The 380 V coil of a contactor's magnet, 7,400 turns of 0.09 mm wire that fill about 95 mm², needs a carrier that insulates it from the core and brings both wire ends to plug-in clips. In mm from the panel (z) and the centre lines (x, y), a core leg of 17 x 10, 17.8 over its rivet heads, enters from behind and an equal armature leg slides in from the front; the core's outer legs begin at y = ±15.5; rubber pads press forward at z = 12.3, and the housing holds down at z = 38.1, x = ±18.3 to 19.8, y = ±3.4 to 5.7; a 24 mm return spring bears at z = 26.8 with up to 6.2 N. The clips, of 2.4 wide strip, lie at x = 14.1 to 20.8, y = ±19.2 from z = 34.8, the base leaves a 38 x 31 well with clipped corners up to z = 33.5, and moving parts beyond x = ±12.4 come down to z = 38.4; 300,000 are made yearly.

Winding space comes first. Flanges of 37.2 x 30.2 mm stay 0.4 mm inside the core's outer legs. Round a 20.3 x 13 mm tube they leave 8.4 mm of depth, and over 12.2 mm of length that gives 102 mm² for the 95 mm² needed.

The tube's walls are 1 to 1.15 mm, thinned to 0.8 mm where channels let the rivet heads pass. The 18 x 11 mm bore leaves about 0.5 mm round the legs. The front flange is 2.8 mm thick, so the return spring can sit in a 1.6 mm recess.

Four posts rise to z = 38.1, where the housing presses coil and core down on the pads. Two arms reach out over the edge of the base's well to the clips, which are held by heat-staked studs. The wire's start lies in a groove of the flange, clear of the layers above it.

PBT-GF30 V0 insulates, resists flame and stays stiff in a warm coil. It is injection-moulded, with two slides for the winding room.

The part in CadQuery (millimetres):

```python
"""Bobbin."""

import cadquery as cq

WALL = 1.5
THIN = 1.2
DRAFT = 0.5
PLAY = 0.25
FIT = 0.1
RIDGE = 0.2  # what the draft adds where two slides meet
HEIGHT = 70.5
FLANGE_Z = 32
DECK_Z = FLANGE_Z + WALL
STACK = 17
YOKE = 5
MIDDLE_LEG = 10
CORE_Z, CORE_H, ARMATURE_H = 6.9, 15, 16.7
GAP = 3.5
WIPE = 1.5
STROKE = GAP + WIPE
ARMATURE_Z = CORE_Z + CORE_H + STROKE + ARMATURE_H
RIVET_HEAD = 3.4
RIVET_H = 0.4
BOBBIN_Z, WINDING_Z, SPRING_Z, FLANGE_X, FLANGE_Y, FLANGE_R = (12.3, 28.4), (13.4, 25.6), 26.8, 18.6, 15.1, 9.4
BORE = (STACK + 1, MIDDLE_LEG + 1)
RIVET_WAY = (STACK + 2 * RIVET_H + 0.9, RIVET_HEAD + 1.2)
TUBE = (RIVET_WAY[0] + 1.6, BORE[1] + 2)
TUBE_R = 1
ARM_X, ARM_Y, LEAD_X, LEAD_Y = (12.8, 17.4), (9, 13.7, 22), 15.1, (TUBE[1] + THIN) / 2
START_GROOVE = (WINDING_Z[1] - 0.5, WINDING_Z[1] + 0.45)
STOP_X, STOP_Y, STOP_Z = (17, 19.6), (0.8, 5.8), 38.1
TAG_X = (14.1, 20.8)
TAG_Z = 34.8
TAG_T = 0.3
TAG_W = 2.4
STUD_X, STUD_D, STUD_RIM, STUD_H = 15.3, 1.7, 0.4, 0.6
AUX_Y = 19.2
LEG_W = 1.8
SKIRT_Z = ARMATURE_Z - YOKE
RETURN_SPRING = (1, 24, 2, 22, SKIRT_Z - SPRING_Z)


def span(size, middle=0):
    return size if isinstance(size, tuple) else (middle - size / 2, middle + size / 2)


def pad(x, y, z):
    """A rectangular boss without draft."""
    (x0, x1), (y0, y1), (z0, z1) = span(x), span(y), span(z)
    return cq.Workplane("XY").box(x1 - x0, y1 - y0, z1 - z0, centered=False).translate((x0, y0, z0))


def studs(diameter, grip, staked):
    """Studs that are heat-staked over a strip."""
    head = diameter + 2 * STUD_RIM
    stud = cq.Workplane("XY").circle(diameter / 2).extrude(grip + STUD_H * (1 if staked else (head / diameter) ** 2))
    if staked:
        stud = stud.union(cq.Workplane("XY", origin=(0, 0, grip)).circle(head / 2).extrude(STUD_H))
    return stud


staked = True

back, front = BOBBIN_Z
bobbin = (
    pad(2 * FLANGE_X, 2 * FLANGE_Y, (back, WINDING_Z[0])).edges("|Z").fillet(FLANGE_R)
    .union(pad(2 * FLANGE_X, 2 * FLANGE_Y, (WINDING_Z[1], front)).edges("|Z").fillet(FLANGE_R))
    .union(pad(2 * FLANGE_X, 2 * ARM_Y[1], (WINDING_Z[1], front)))
)
winding_room = (
    cq.Workplane("ZY", origin=(FLANGE_X, 0, sum(WINDING_Z) / 2))
    .rect(WINDING_Z[1] - WINDING_Z[0] + 2 * RIDGE, HEIGHT)
    .extrude(FLANGE_X, taper=DRAFT)
    .mirror("YZ", union=True)
)
bobbin = bobbin.cut(winding_room).union(pad(*TUBE, BOBBIN_Z).edges("|Z").fillet(TUBE_R))

# the bore has ways for the middle rivet's heads and a lead-in for the armature
middle = (back + front) / 2
from_back = cq.Workplane("XY", origin=(0, 0, back))
from_front = cq.Workplane("YX", origin=(0, 0, front))
bobbin = (
    bobbin
    .cut(from_back.rect(*BORE).extrude(middle - back, taper=DRAFT))
    .cut(from_back.rect(*RIVET_WAY).extrude(middle - back, taper=DRAFT))
    .cut(from_front.rect(BORE[1], BORE[0]).extrude(front - middle, taper=DRAFT))
    .cut(from_front.rect(BORE[1] + 0.5, BORE[0] + 0.5).extrude(0.6, taper=30))
)

# seat of the return spring, round four lips that guide the armature
seat = (
    cq.Workplane("XY", origin=(0, 0, SPRING_Z))
    .circle(RETURN_SPRING[1] / 2 + PLAY)
    .extrude(front - SPRING_Z)
    .cut(pad(TUBE[0], BORE[1] / 2, (SPRING_Z, front)))
    .cut(pad(BORE[0] / 2, TUBE[1], (SPRING_Z, front)))
)
bobbin = bobbin.cut(seat)

# four posts by which the power housing holds coil and core down on the rubber pads
posts = (
    cq.Workplane("XY", origin=(sum(STOP_X) / 2, sum(STOP_Y) / 2, front))
    .rect(STOP_X[1] - STOP_X[0], STOP_Y[1] - STOP_Y[0])
    .extrude(STOP_Z - front, taper=DRAFT)
    .mirror("YZ", union=True)
    .mirror("XZ", union=True)
)
undercut = (
    cq.Workplane("XZ")
    .polyline([(FLANGE_X, front), (STOP_X[1], front), (STOP_X[1], TAG_Z), (FLANGE_X, DECK_Z + PLAY)])
    .close()
    .extrude(STOP_Y[1], both=True)
    .mirror("YZ", union=True)
)
bobbin = bobbin.union(posts).cut(undercut)

# two arms, each with a channel for an end of the winding and a pocket in which a coil tag lies round a stud
(root, knee, end), web, under, top = ARM_Y, TAG_X[0] - FIT, DECK_Z + PLAY, TAG_Z + TAG_W
arm = (
    cq.Workplane("XY", origin=(sum(ARM_X) / 2, (root + end) / 2, front))
    .rect(ARM_X[1] - ARM_X[0], end - root)
    .extrude(top - front, taper=DRAFT)
    .cut(pad((0, FLANGE_X), (knee, end), (front, under)))
    .cut(pad((web, FLANGE_X), (root + THIN, end), (front, under)))
    .cut(pad((web, LEAD_X + 0.8), (root, AUX_Y), (TAG_Z, top)))
    .cut(pad((web, FLANGE_X), span(LEG_W + 2 * TAG_T + FIT, AUX_Y), (TAG_Z, top)))
    .union(studs(STUD_D, TAG_W, staked).translate((STUD_X, AUX_Y, TAG_Z)))
)
bobbin = bobbin.union(arm.mirror("XZ", union=True))

# the ends leave by two notches; the start lies in a groove of the flange, clear of the layers
notches = pad((LEAD_X - 0.7, FLANGE_X), span(THIN, LEAD_Y), (WINDING_Z[1], front)).mirror("XZ", union=True)
groove = (
    cq.Workplane("ZY", origin=(FLANGE_X, LEAD_Y, sum(START_GROOVE) / 2))
    .rect(START_GROOVE[1] - START_GROOVE[0], THIN)
    .extrude(FLANGE_X, taper=DRAFT)
)
bobbin = bobbin.cut(notches).cut(groove)

result = bobbin
```
